- Foot of a gallows that holds a plasma torch's hoses above a robot's elbow.
- Below it: a milled aluminium saddle, 100 mm long and 126 mm wide, with four M8 threads on 70 mm (lengthwise) by 100 mm.
- Above it: an upright post of 30 mm square tube, 1.6 mm wall, stainless, joined for good. Its axis stands 7 mm forward of the middle of the threads.
- Load: 200 N if a hose snags, pulling down 200 mm in front of the post.
- Spatter and grinding dust.
- The gallows must come off as one piece.
- 600 a year.

The post is stainless and has to be joined for good, so a stainless plate lets me weld it and leave it bare. Paint would burn off under spatter.

The plate lies flat on the saddle, so a snagged hose tips the post over its own front wall, 15 mm ahead of its axis. The moment there is 200 N × 0.185 m = 37 N m. The rear screws, 57 mm behind that wall, hold 37 / 0.057 ≈ 650 N between them. From the screws to the post's rear wall is 27 mm, so the plate bends with about 17.5 N m. Spread over some 80 mm of width, 4 mm of thickness gives 17,500 / (80 × 4²/6) ≈ 82 MPa.

The plate is 112 x 160 mm with 3 mm corners and four 9 mm holes. A 6 mm hole under the post vents the tube while it is welded. Laser cutting does all of it in one go, and tumbling takes off the burrs.

The part in CadQuery (millimetres):

```python
"""Bracket plate.

X points forward, from an origin 156 mm behind the middle of the saddle's threads; the underside lies on Z = 0.
"""

import cadquery as cq

CLEAR = {3: 3.4, 4: 4.5, 5: 5.5, 6: 6.6, 8: 9, 10: 11, 16: 18}
BRACKET_T = 4

SADDLE_X = 156
BRACKET_HOLES = [(SADDLE_X + x, y) for x in (-35, 35) for y in (-50, 50)]

POST_X = 163

result = (
    cq.Workplane("XY")
    .moveTo((108 + 220) / 2, 0)
    .rect(220 - 108, 160)
    .extrude(BRACKET_T)
    .edges("|Z")
    .fillet(3)
    .faces(">Z")
    .workplane(origin=(0, 0, 0))
    .pushPoints(BRACKET_HOLES)
    .hole(CLEAR[8])
    .faces(">Z")
    .workplane(origin=(0, 0, 0))
    .pushPoints([(POST_X, 0)])
    .hole(6)
)
```
